- Leads hot R134a gas from a compressor to a condenser in a narrow bench-top cabinet.
- The compressor stands on rubber mounts and rocks, most of all at start and stop. The condenser is fixed.
- Datum: the compressor's mouth, which faces left. It is a socket of 6.5 mm bore that takes a 6 mm lap.
- The condenser's mouth, with the same bore and lap, also faces left. It lies 115 mm in front, 60 mm above and 4 mm further left.
- The cabinet's side panel is 26 mm to the left of the datum. The compressor's side bulges to 2.5 mm right of it and runs from 124 mm behind to 30 mm in front. Insulation lies 78 mm above, and the cabinet's floor 82.5 mm below.
- A capillary tube of 2 mm, which does not rock with the compressor, rises steeply between compressor and panel. Its axis passes 8.3 mm to the left of the datum, at 47 mm behind and 17 mm below.
- Pressure: up to 18 bar.
- The joints must stay tight for the unit's life, without service.
- 2,000 a year.

The mouths are only 130 mm apart, but one of them moves. A short tube between them would be stiff and would work its joints at every start.

- **Loop:** the tube first runs 85 mm back beside the compressor, then rises and comes forward to the condenser. Its length is about 400 mm, three times the direct distance. Bending stiffness falls roughly with the cube of length, so the rocking spreads over the loop as a small strain.
- **Lane:** beside the compressor the tube's axis lies 16 mm out from the mouth. That leaves 15 mm to the compressor and about 7 mm to the panel, narrowing to 3 mm at the condenser, where the tube is held. The capillary tube crosses on the compressor's side, only 3.5 mm clear of this tube; the first unit must show that the two don't touch at start and stop.
- **Tube:** copper, 6.35 × 0.8 mm, CNC bent and brazed into both sockets with 0.075 mm a side. All bends have a radius of 12.5 mm, about two diameters, so one tool makes them.
- **Strength:** where a bend thins the wall to about 0.64 mm, 18 bar gives 1.8 × 4.75 / (2 × 0.64) = 6.7 MPa.

CAD program (FreeCAD, mm):

```python
"""Discharge tube.

The origin lies at bench level under the cabinet's middle; the compressor's mouth is at (-62, 5, 90).
x points right, y to the front and z up, as seen from behind the cabinet.
"""

from math import cos, tan
import FreeCAD as App
import Part
from FreeCAD import Vector

SMALL_TUBE = 6.35
TUBE_WALL = 0.8
TUBE_R = 12.5
LAP = 6
STUB_Y = 5
STUB_Z = 90
MOUTH_X, LANE_X = 62, 78  # the compressor's mouth, and the lane beside it: distances left of the middle
DISCHARGE_LOOP = -80
HAIRPIN_X, BEND_X = 66, 82  # the condenser's mouth, and the tube's corner beside it: distances left of the middle
FAN_Z = 87.5
FIN_Y = 120
PASSES = [FAN_Z + 2 * TUBE_R * (k - 2.5) for k in range(6)]
IN_X = MOUTH_X - LAP
SOCKET_X = LAP - HAIRPIN_X
COPPER = (TUBE_R, SMALL_TUBE, TUBE_WALL)
DISCHARGE = ([(-IN_X, STUB_Y, STUB_Z), (-LANE_X, STUB_Y, STUB_Z), (-LANE_X, DISCHARGE_LOOP, 60), (-LANE_X, DISCHARGE_LOOP, PASSES[-1]),
              (-BEND_X, FIN_Y, PASSES[-1]), (SOCKET_X, FIN_Y, PASSES[-1])], *COPPER)


def route(corners, r):
    """Straights through the corners, joined by bends."""
    corners = [Vector(*p) for p in corners]
    here = corners[0]
    edges = []
    for a, b, c in zip(corners, corners[1:], corners[2:]):
        u, v = (b - a).normalize(), (c - b).normalize()
        half = u.getAngle(v) / 2
        back = r * tan(half)
        start, end = b - u * back, b + v * back
        middle = b + (v - u).normalize() * (r / cos(half) - r)
        edges.append(Part.LineSegment(here, start).toShape())
        edges.append(Part.Arc(start, middle, end).toShape())
        here = end
    edges.append(Part.LineSegment(here, corners[-1]).toShape())
    return Part.Wire(edges)


def tube(corners, r, d, wall):
    path = route(corners, r)
    start = Vector(*corners[0])
    way = Vector(*corners[1]) - start
    outer = Part.Wire(Part.makeCircle(d / 2, start, way))
    inner = Part.Wire(Part.makeCircle(d / 2 - wall, start, way))
    return path.makePipeShell([outer], True, False).cut(path.makePipeShell([inner], True, False))


result = tube(*DISCHARGE)
Part.show(result)
```
